We need the ring that closes the magnetic circuit of an outrunner motor and carries its magnets round. 1,600 a year.

All heights are measured down from the rim of the aluminium rotor cap, on the rotor's axis:

- The cap has a spigot 117.09 mm in diameter and 3 deep. The ring is held there.
- Forty magnets, together 116.9 mm outside and 115 g, sit from 4 to 24 mm. Each is about 8 mm wide and drives about 0.7 T across the gap.
- A fixed flange lies 29 mm down.
- A fixed heat sink curves round the motor at a radius of 62 mm.

It turns at up to 3,333 rpm and passes on 17 N·m. The motor is open to rain and spray.

The ring has to conduct flux, which settles on steel; plain S235 turns easily and conducts well. Half a magnet's flux, 4 mm at 0.7 T, passes through the wall. At 1.5 mm that gives about 1.9 T, the edge of saturation, so I go no thinner. The outside is then 120 mm, 2 mm clear of the heat sink.

The bore is 117 mm, a press fit of 0.09 on the cap. Even if the cap didn't yield at all, that would stress the ring to 0.09 / 117 × 210,000 = 160 MPa, below its yield of 235. That holds at 20 °C. At 80 °C the aluminium outgrows the steel by 60 × 0.0000115 × 117 = 0.08 mm, and the same sum gives 0.17 / 117 × 210,000 = 305 MPa. The ring yields at 0.13 mm, so its upper end may stretch for good by up to 0.04 mm when it first gets hot. Cooled to 20 °C, it still has 0.05 mm of press. A 0.4 mm chamfer starts the press. Retaining compound carries the torque.

It is 27 mm long: 3 mm past the magnets, and 2 mm short of the flange. Spin adds only a few MPa. It is blackened, which only slows rust. In rain and spray that isn't enough: rust would creep under the magnets' glue. So when cap and magnets are in, glue fills the 1 mm between those two, and the gaps of about 1.2 mm between the magnets, down to the steel. Then the ring's outside, its lower end and the bore below the magnets get about 0.05 mm of two-part epoxy paint, which cures without an oven. That leaves 1.95 mm to the heat sink and to the flange. Glue and paint hold only on steel that is free of oil, so the ring is degreased after blackening, and again before it is painted. Its sharp edges are broken, because paint thins there.

The model, in build123d, is the bare steel, without paint and glue; the broken edges, about 0.2 mm, aren't drawn:

```python
"""Rotor yoke. Z points up along the rotor's axis; the cap's rim is at z = 79.
Its open faces are painted, 0.05 thick, once cap and magnets are in."""

from build123d import *

BELL_D, YOKE_T, YOKE_Z = 120, 1.5, (52, 79)


def outline(points, radius=0):
    """A face through points (x, y) or (x, y, corner radius)."""
    if sum(a[0] * b[1] - b[0] * a[1] for a, b in zip(points, [*points[1:], points[0]])) < 0:
        points = points[::-1]
    face = Face(Wire.make_polygon([(p[0], p[1], 0) for p in points]))
    for p in points:
        if r := p[2] if len(p) > 2 else radius:
            face = face.fillet_2d(r, [face.vertices().sort_by_distance((p[0], p[1], 0))[0]])
    return face


def turned(profile, mode=Mode.ADD):
    """Revolves a half section of points (r, z) or (r, z, corner radius) about Z."""
    revolve(Plane.XZ * outline(profile), Axis.Z, mode=mode)


YOKE_BORE = BELL_D - 2 * YOKE_T

(low, top), r, bore = YOKE_Z, BELL_D / 2, YOKE_BORE / 2
with BuildPart() as yoke:
    turned([(bore, low), (r, low), (r, top), (bore + 0.4, top), (bore, top - 0.4)])

result = yoke.part
```
